A 4 mm cable passes through the middle of a robot joint motor inside this tube, which also carries the ring magnet of the angle sensor; 1,500 are needed a year, for dry rooms. Depths run rearward from the output face. The tube sits in an 8 mm bore of the rotor from z 3 to 25.5, where two opposite notches, 2 mm wide and reaching 5 mm from the axis, end at z 5.2. The notches' outer corners and their edges along the bore are rounded to 0.4 mm. The magnet, 12 mm outside with an 8 mm H7 bore, lies against the rotor's end from z 25.5 to 29.5 and must keep its angle to the rotor. A fixed cover with a 9 mm hole spans z 30 to 31. No drive torque passes through the tube.

Stainless 303 turns well and is practically non-magnetic, so it doesn't short-circuit the sensor magnet's field as plain steel would.

The bore is 5 mm for the 4 mm cable. The outside is ground to 7.98 mm in one pass for both the rotor and the magnet: 0.02 mm of play is enough for adhesive and keeps the magnet centred, which the angle reading needs.

Angle is kept by two lugs at the front, milled from a collar. They are 1.94 mm wide and 9.5 mm across, so they drop into the notches with a little play and stop against their ends at z 5.2. The head between them is only 7.6 mm across, and 0.8 mm fillets join the lugs to it.

The tube runs from z 4 to 30.5. It passes the magnet by 1 mm and ends inside the cover's hole with 0.5 mm of air all round, so the cable never meets the gap behind the magnet. The mouths of the bore are chamfered to spare the cable.

The model, in CadQuery:

```python
"""Hollow shaft."""

import cadquery as cq

EDGE = 0.3  # lead-in and edge break
CLOSE_GLUE = 0.02
NOTCH_W = 2
NOTCH_Z = 5.2
SHAFT_D, SHAFT_BORE, SHAFT_FRONT_Z = 8, 5, 4
HEAD_D, LUG_D, LUG_W, LUG_ROOT = 7.6, 9.5, 1.94, 0.8
GROUND_D, SHAFT_END_Z = SHAFT_D - CLOSE_GLUE, 30.5


def head():
    """The shaft's front end with its two lugs."""
    front = cq.Workplane("XY", origin=(0, 0, SHAFT_FRONT_Z))
    length = NOTCH_Z - SHAFT_FRONT_Z
    lugs = front.rect(LUG_W, 2 * LUG_D).extrude(length).intersect(front.circle(LUG_D / 2).extrude(length))
    return (
        front.circle(HEAD_D / 2)
        .extrude(length)
        .union(lugs)
        .edges("|Z")
        .filter(lambda e: NOTCH_W < abs(e.Center().y) < HEAD_D / 2)
        .fillet(LUG_ROOT)
        .cut(front.circle(SHAFT_BORE / 2).extrude(length))
    )


shaft = (
    cq.Workplane("XY", origin=(0, 0, NOTCH_Z))
    .circle(GROUND_D / 2)
    .circle(SHAFT_BORE / 2)
    .extrude(SHAFT_END_Z - NOTCH_Z)
    .faces(">Z")
    .edges()
    .chamfer(EDGE)
    .union(head())
)
shaft = (
    shaft.faces("<Z")
    .edges("%CIRCLE")
    .edges(cq.selectors.NearestToPointSelector((0, 0, SHAFT_FRONT_Z)))
    .chamfer(EDGE / 2)
)

result = shaft
```
